- Shields the underside of a 1.8 kg quadcopter when it lands on stones or scrapes along the ground.
- Datum: aircraft centre, on this plate's upper face; nose toward -y. Ground is 11 mm below.
- Held by eight M3 screws from below, against spacers 6.6 mm across, at (±12.2, -80), (±17.7, ±32), (±9.3, 87).
- A radio's cooling fins, 16 x 23 mm, end 0.2 mm above it, centred at (0, 63); they need open air.
- The deck above has an 18 mm vent at the centre.
- A separate receiver's two M2 cap screws, heads 3.8 mm across, at (0, -36) and (0, -50) must stay reachable.
- A 1.2 mm antenna lead runs just above the plate along x = -10.8, as far back as y = 72.
- Antenna holders begin at y = ±90.5, with crosswise rods at ±94.8.
- Loads: the whole weight, 18 N, on one stone; a flat drop from 0.5 m.
- 10,000 a year.

Antenna rods lie close to both ends, so the plate should not conduct: phenolic laminate, milled from 2 mm sheet. Only the lower rim is chamfered, because that is the edge that meets the ground.

The outline follows the screws: 32 mm wide at the nose, 43 mm at the waist, 26 mm at the tail. The tail still covers the antenna lead at x = -10.8. It ends at y = 90, half a millimetre short of the holder.

A 17 x 28 mm opening lets air reach the fins, and an 18 mm hole continues the deck's vent. Two 5.8 mm holes let the receiver's screws out without removing the plate. The weakest spot is a 5.2 mm strip beside the fin opening. With 18 N midway along the 55 mm between screws, the stress there is 18 x 55 / 4 / 3.47 = 71 MPa, which the laminate bears. But at 7 GPa the strip bends 18 x 55³ / (48 x 7000 x 3.47) = 2.6 mm with free ends, and still 0.6 mm with clamped ones. The fins are only 0.2 mm above, so the opening is 17 mm wide and clears them by 0.5 mm on each side. At 15 mm the plate would overlap them by 0.5 mm on each side, and a stone would press it against them. The fins end 2.2 mm above the plate's underside, so a flat stone reaches them only if the screws let the strip's ends turn almost freely. In a flat drop the screw heads hit before the plate does, backed by the spacers.

CAD program (FreeCAD, mm):

```python
"""Skid plate."""

import math
import FreeCAD as App
import Part
from FreeCAD import Vector

SKID_T = 2
SPIGOT_HOLE = 5.8
M3_HOLE = 3.2
FRONT_POST, MID_POST, REAR_POST = (12.2, -80), (17.7, 32), (9.3, 87)
RECEIVER_Y = -43
TRANSMITTER_Y = 63
RADIO_SCREW_PITCH = 14
VENT_D = 18
SKID_WAIST = [(21.5, 35, 3.5), (14.2, 38.5, 3)]
SKID_NOSE, SKID_TAIL = [(16, -84, 3.5), (16, -76.5, 3), (14.2, -73, 3)], [(13, 90, 3)]
SKID_SLOT, SKID_SLOT_W, SKID_SLOT_L = (6.1, -70.5), 2.2, 7.5
SKID_VENT_W, SKID_VENT_L = 17, 28  # clears the video transmitter's fins, 16 x 23, when a stone bends the plate
TOP_CHAMFER = 0.5
SIDES = (-1, 1)
CORNERS = [(-1, -1), (1, -1), (1, 1), (-1, 1)]
FRONT_POSTS = [(s * FRONT_POST[0], FRONT_POST[1]) for s in SIDES]
MID_POSTS = [(sx * MID_POST[0], sy * MID_POST[1]) for sx, sy in CORNERS]
REAR_POSTS = [(s * REAR_POST[0], REAR_POST[1]) for s in SIDES]
POSTS = FRONT_POSTS + MID_POSTS + REAR_POSTS
RECEIVER_SCREWS = [(0, RECEIVER_Y + s * RADIO_SCREW_PITCH / 2) for s in SIDES]


def outline(corners):
    """A face with straight sides through corners (x, y) or (x, y, radius)."""
    points = [Vector(c[0], c[1], 0) for c in corners]
    runs = []
    for k, (corner, p) in enumerate(zip(corners, points)):
        radius = corner[2] if len(corner) > 2 else 0
        back, on = (points[k - 1] - p).normalize(), (points[(k + 1) % len(points)] - p).normalize()
        half = back.getAngle(on) / 2
        tangent = radius / math.tan(half)
        runs.append((p + back * tangent, p + (back + on).normalize() * (radius / math.sin(half) - radius), p + on * tangent) if radius else (p,))
    edges = []
    for run, following in zip(runs, runs[1:] + runs[:1]):
        if len(run) == 3:
            edges.append(Part.Arc(*run).toShape())
        edges.append(Part.LineSegment(run[-1], following[0]).toShape())
    return Part.Face(Part.Wire(edges))


def flip_x(corners):
    return [(-c[0], *c[1:]) for c in reversed(corners)]


def flip_y(corners):
    return [(c[0], -c[1], *c[2:]) for c in reversed(corners)]


def both_sides(corners):
    return corners + flip_x([c for c in corners if c[0]])


def skid_outline():
    return outline(both_sides(SKID_NOSE + flip_y(SKID_WAIST) + SKID_WAIST + SKID_TAIL))


def skid_slots():
    r = SKID_SLOT_W / 2
    h = SKID_SLOT_L / 2 - r
    slot = Part.Face(Part.Wire([
        Part.LineSegment(Vector(r, -h, 0), Vector(r, h, 0)).toShape(),
        Part.Arc(Vector(r, h, 0), Vector(0, h + r, 0), Vector(-r, h, 0)).toShape(),
        Part.LineSegment(Vector(-r, h, 0), Vector(-r, -h, 0)).toShape(),
        Part.Arc(Vector(-r, -h, 0), Vector(0, -h - r, 0), Vector(r, -h, 0)).toShape(),
    ]))
    return [slot.translated(Vector(s * SKID_SLOT[0], SKID_SLOT[1], 0)) for s in SIDES]


def skid_vent():
    return outline([(sx * SKID_VENT_W / 2, TRANSMITTER_Y + sy * SKID_VENT_L / 2, 3) for sx, sy in CORNERS])


def make_skid_plate():
    """Stands off on spacers and shields the screws, the leads and the finned radio above it; the receiver's screws come out through it. The origin is on the lower face, so the brief's datum is at z = 2."""
    plate = skid_outline().extrude(Vector(0, 0, SKID_T))
    plate = plate.makeChamfer(TOP_CHAMFER, [e for e in plate.Edges if e.BoundBox.ZMax < SKID_T / 2])
    holes = [face.extrude(Vector(0, 0, SKID_T)) for face in [*skid_slots(), skid_vent()]]
    holes.append(Part.makeCylinder(VENT_D / 2, SKID_T))
    holes += [Part.makeCylinder(M3_HOLE / 2, SKID_T, Vector(x, y, 0)) for x, y in POSTS]
    holes += [Part.makeCylinder(SPIGOT_HOLE / 2, SKID_T, Vector(x, y, 0)) for x, y in RECEIVER_SCREWS]
    return plate.cut(holes)


result = make_skid_plate()
Part.show(result)
```
